Two horizontal members tie the rear frame of a hanging robot to its chassis. Each one is this part.

Positions are measured along it from its middle:
- On the side toward the glass: chassis flanges with M5 nuts at ±94 mm.
- On the other side: upright posts at ±116 mm, made of 25 mm square aluminium tube with 2 mm walls. An M5 bolt goes through each post and this part.
- Also on that side: spacers of the control housing at ±45 mm, with M5 threads that face the part.
- When the robot is set down hard, each post can push upward with 250 N.
- The joints must stay tight under rotor vibration.
- Nothing may stick out sideways past the posts.
- Outdoor and wet. 80 a year.

I use the posts' own stock, 25 × 25 × 2 mm tube in 6063-T6, so the joint faces match and the shop stores one size. It is sawn to 257 mm, flush with the posts' outer faces, then drilled in a jig and anodised.

A bolt through a thin tube would squeeze its walls together and work loose. So each of the six positions has a 5.5 mm hole in one wall and a 10.2 mm hole in the other. A 10 mm sleeve goes in through the larger hole and carries the bolt's pull to the far wall. The larger hole faces the screw head or nut, so the four outer-joint and spacer holes for posts and housing open toward the glass, and the two for the chassis open the other way.

Strength is no issue: 250 N at 22 mm from the chassis bolt is 5.5 N m, about 4 MPa at the drilled section.

The model, in CadQuery:

```python
"""Cross tube."""

import cadquery as cq

CLEAR = {3: 3.4, 3.5: 3.9, 4: 4.5, 4.2: 4.6, 5: 5.5, 6: 6.6, 8: 9, 12: 13}
SLEEVE_HOLE = 10.2
TUBE, TUBE_WALL = 25, 2
POST_X = 116
SPACER_X = 45
SIDE_BOLT_X = 94


def box_tube(w, h, length):
    return (
        cq.Workplane("XY")
        .box(w, h, length)
        .edges("|Z")
        .fillet(1)
        .cut(cq.Workplane("XY").box(w - 2 * TUBE_WALL, h - 2 * TUBE_WALL, length))
    )


def bolt_holes(xs, way):
    """Through a tube that lies along z: a bolt's hole in one wall, its sleeve's in the wall on the way side of y."""
    places = cq.Workplane("XZ").pushPoints([(0, s * x) for s in (-1, 1) for x in xs])
    bolts = places.circle(CLEAR[5] / 2).extrude(TUBE, both=True)
    sleeves = places.circle(SLEEVE_HOLE / 2).extrude(-way * TUBE, combine=False)
    return bolts.union(sleeves)


result = (
    box_tube(TUBE, TUBE, 2 * POST_X + TUBE)
    .cut(bolt_holes([SPACER_X, POST_X], -1))
    .cut(bolt_holes([SIDE_BOLT_X], 1))
)
```
